Status lamps on a server's backplane have to be seen at the front of a drive tray, and one rod per lamp carries the light. Each rod lies in a groove 1.2 mm deep and 1.6 mm high, closed by a flat steel wall. Lengths are from the drive's connector end. The groove opens toward the lamp at −2.2 mm, runs level to 2.4 mm, climbs 2.2 mm by 10 mm, and then runs level to 114.4 mm, where the rail that it is cut in ends; from there the rod stands free. At 64 mm a notch below it, 2.34 mm long and 1.2 mm deep, is there to hold the rod; the notch's floor has a relief 0.4 mm deep. The front cover goes on last and blind, over the rod's end. Its window is 1.6 × 1.9 mm at the outer face, at 133.5 mm, and widens inward through a 1.2 mm wall. Two rods a tray make 400,000 a year, in flame class V-0.

Light stays in a rod only if its faces are smooth and its bends gentle. I mould it in clear polycarbonate V0 in a polished tool, 1.1 mm wide and 1.4 mm high, which leaves 0.1 and 0.2 mm in the groove. The 2.2 mm climb uses centre-line radii of 10 mm, about seven times the rod's height.

A lug 2.4 mm long and 0.9 mm deep presses into the 2.34 mm notch and holds the rod by 0.06 mm. It also takes the gate, on the side facing the groove's relief, so that no gate mark lies on the rod's own faces or ends.

The rod runs from −2.0 to 133.3 mm, so it stays 0.2 mm inside both openings. Its front end is chamfered 0.25 mm all round. The reduced tip finds the widened side of the window when the cover is pushed on blind.

The model, in FreeCAD:

```python
"""Light pipe. Clear rod, chamfered all round where it enters the bezel."""

import math

import FreeCAD as App
import Part
from FreeCAD import Vector

PLAY = 0.2
PAN_FRONT = 111.2
RAIL_TIP = -2.2
RAIL_DRAFT = 1
PIPE_W = 1.1
PIPE_H = 1.4
PIPE_JOG, PIPE_DROP, PIPE_R = (2.4, 10), 2.2, 10
PIPE_LUG_Y = 64
PIPE_LUG = (2.4, 0.9)
PIPE_LEAD = 0.25
CHEEK_Y = 22.3


def pipe_side(x, inset, width, start, end, lug):
    """A light pipe from the side, with its lug: it dips in the rail's nose to face its lamp on the backplane.

    The outline lies at x, drawn in by inset all round.
    """
    h = width / 2 - inset
    slope = math.atan2(PIPE_DROP, PIPE_JOG[1] - PIPE_JOG[0])
    tangent = PIPE_R * math.tan(slope / 2)
    y1, y2 = PIPE_JOG[0] - tangent, PIPE_JOG[1] + tangent
    lug0 = PIPE_LUG_Y - lug[0] / 2 + inset
    lug1 = PIPE_LUG_Y + lug[0] / 2 - inset
    lug_z = -PIPE_H / 2 - lug[1] + inset

    def lower(r, a):
        """A point on the bend at the foot of the slope."""
        return Vector(x, y1 + r * math.sin(a), PIPE_R - PIPE_DROP - r * math.cos(a))

    def upper(r, a):
        """A point on the bend at the head of the slope."""
        return Vector(x, y2 - r * math.sin(a), -PIPE_R + r * math.cos(a))

    def bend(point, r, a0, a1):
        """An arc of radius r on the lower or upper bend."""
        return Part.Arc(point(r, a0), point(r, slope / 2), point(r, a1)).toShape()

    outer, inner = PIPE_R + h, PIPE_R - h
    foot = Vector(x, start + inset, -PIPE_DROP - h)
    bottom = [
        upper(inner, 0),
        Vector(x, lug0, -h),
        Vector(x, lug0, lug_z),
        Vector(x, lug1, lug_z),
        Vector(x, lug1, -h),
        Vector(x, end - inset, -h),
        Vector(x, end - inset, h),
        upper(outer, 0),
    ]
    return Part.Wire([
        Part.makeLine(foot, lower(outer, 0)),
        bend(lower, outer, 0, slope),
        Part.makeLine(lower(outer, slope), upper(inner, slope)),
        bend(upper, inner, slope, 0),
        *Part.makePolygon(bottom).Edges,
        bend(upper, outer, 0, slope),
        Part.makeLine(upper(outer, slope), lower(inner, slope)),
        bend(lower, inner, slope, 0),
        *Part.makePolygon([lower(inner, 0), Vector(x, start + inset, -PIPE_DROP + h), foot]).Edges,
    ])


end = PAN_FRONT + CHEEK_Y - PLAY
draft = PIPE_W / 2 * math.tan(math.radians(RAIL_DRAFT))
sections = [
    pipe_side(x, inset, PIPE_H, RAIL_TIP + PLAY, end, PIPE_LUG)
    for x, inset in ((-PIPE_W / 2, draft), (0, 0), (PIPE_W / 2, draft))
]
pipe = Part.makeLoft(sections, True, True)

# 45 degree lead-in at the bezel end
length = end - RAIL_TIP
tip_x = PIPE_W / 2 - PIPE_LEAD
tip_z = PIPE_H / 2 - PIPE_LEAD
lead = Part.makeWedge(
    -tip_x - length, RAIL_TIP, -tip_z - length, -tip_z, -tip_x,
    tip_x + length, end, tip_z + length, tip_z, tip_x,
)

result = pipe.common(lead)
Part.show(result)
```
